Holds the two wheel bearings of one corner of a mobile robot.

Datum: the front face of the gearbox behind it; z toward the wheel, mm.
- Bearings: 20 x 32 x 7, sealed on both sides, at z 7 to 14 and z 21 to 28, on a common axle. Outer rings are 24.2 inside; 0.1 of end play is wanted.
- Motor mount: face at z 5, 58 in diameter, with a spigot of 31.98 that ends at z 7 against the first bearing. Four M4 screws come through it on a 50 circle and reach z 14.
- Wheel hub: turns with the axle; a boss 23.8 in diameter, then a 64 flange whose back is at z 30.5.
- Wheel load at z 39.5: 86 N down and 52 N sideways at 76 radius, which puts 460 N on the outer bearing.
- Outdoors, with spray. 1,200 needed a year.

Between the outer bearing and the turning hub there are only 2.5 mm, and the housing still has to stop that bearing from sliding out. A lip 1.6 mm thick does it, and leaves 0.8 mm to the hub. Its bore is 29 mm, so it bears on the outer ring alone.

The seat is 32.02 mm, one straight bore for both bearings and for the mount's spigot. It is turned in the same chucking as the flange's face, which keeps the axle square to the mount. The bore is 0.1 mm longer than the bearings need, as end play.

Round the seat I leave a 4 mm wall, for a barrel of 40 mm. The flange is 58 mm across to match the mount, and 8 mm thick, which gives the M4 screws two diameters of thread in aluminium. It is turned from 6061 bar and anodised.

The model, in build123d:

```python
"""Bearing housing."""

from build123d import *

BEARING_D = 32
BEARING_W = 7
BEARING_AT = 7
BEARING_GAP = 7
END_PLAY = 0.1
BEARING_SEAT_D = BEARING_D + 0.02
BEARING_END = BEARING_AT + 2 * BEARING_W + BEARING_GAP
MOUNT_D = 58
MOUNT_PCD = 50
MOUNT_WALL = 5
EDGE = 0.5
HOUSING_D, HOUSING_FLANGE_T, LIP_BORE, LIP_T = 40, 8, 29, 1.6
HOUSING_END = BEARING_END + END_PLAY + LIP_T


def turned(points):
    """Half section (r, z) of a round piece."""
    with BuildSketch(Plane.XZ) as section:
        with BuildLine():
            Polyline(*points, close=True)
        make_face()
    return section.sketch


def housing_bore():
    """Inside of the bearing housing (r, z), from its mouth to the lip."""
    seat, lip = BEARING_SEAT_D / 2, LIP_BORE / 2
    return [(seat + EDGE, MOUNT_WALL), (seat, MOUNT_WALL + EDGE), (seat, BEARING_END + END_PLAY), (lip, BEARING_END + END_PLAY), (lip, HOUSING_END)]


def housing_outline():
    """Its outside (r, z), from the lip back to the flange's rim."""
    r, flange, back = HOUSING_D / 2, MOUNT_D / 2, MOUNT_WALL + HOUSING_FLANGE_T
    return [(r - EDGE, HOUSING_END), (r, HOUSING_END - EDGE), (r, back + 1), (r + 1, back), (flange - EDGE, back), (flange, back - EDGE)]


with BuildPart() as housing:
    revolve(turned([*housing_bore(), *housing_outline(), (MOUNT_D / 2, MOUNT_WALL + EDGE), (MOUNT_D / 2 - EDGE, MOUNT_WALL)]))
    with PolarLocations(MOUNT_PCD / 2, 4, 45):
        Hole(2)  # M4

result = housing.part
```
